Both rotating brushes of a robot vacuum cleaner need a stiff spine, over which a plastic sleeve is moulded. Positions are along the brush from the inner end of its left bearing, in mm.
- Left bearing: bronze bush, 4.05 bore, from 0 to −5. The cap behind it is open to −7.
- The sleeve begins at 0.3. At the right it closes over the spine's end and has its outer face at 157.2.
- A drive square moulded on the sleeve reaches on to 161.6 and takes the torque; the right bearing lies round it.
- Up to 4 N in the middle, the weight of the cleaning head. The brush may bow by 0.3 at most.
- Damp hair and grit; owners rinse the brushes.
- 1,000,000 a year.

Rinsing rules out plain steel, so the shaft is bright 304 stainless rod, 4 mm in diameter to run in the bush. It is sawn to length and tumbled to take the burrs off. Nothing else is machined.

With 4 N in the middle of a 162 mm span it bows 4 × 162³/(48 × 193,000 × 12.6) = 0.15 mm, half of what is allowed, even without the sleeve's help.

The shaft is 161.6 mm long. It starts at −6, so it fills the whole bush and stands 1 mm past it, still clear of the cap's end. It stops at 155.6, inside the sleeve, which closes over it with 1.6 mm of plastic. Torque passes from the square into the sleeve and not through the steel, so the shaft needs no flat or knurl.

The part in CadQuery (millimetres):

```python
"""Brush shaft, along x. The brief's zero, the inner end of the left bearing, lies at x = CAP_FLOOR = -77.6."""

import cadquery as cq

WALL = 2
HEAD_X = 86
BRUSH_GRIP = 4  # of the square in its socket
CAP_FACE = -HEAD_X + WALL + BRUSH_GRIP + 0.8  # leaves room for the brush to slide left, out of the socket of its drive square
CAP_FLOOR = CAP_FACE + 1.6
BRUSH_SHAFT = (4, CAP_FLOOR - 6, 78)  # diameter, from, to

d, start, end = BRUSH_SHAFT
result = cq.Workplane("YZ").workplane(offset=start).circle(d / 2).extrude(end - start)
```
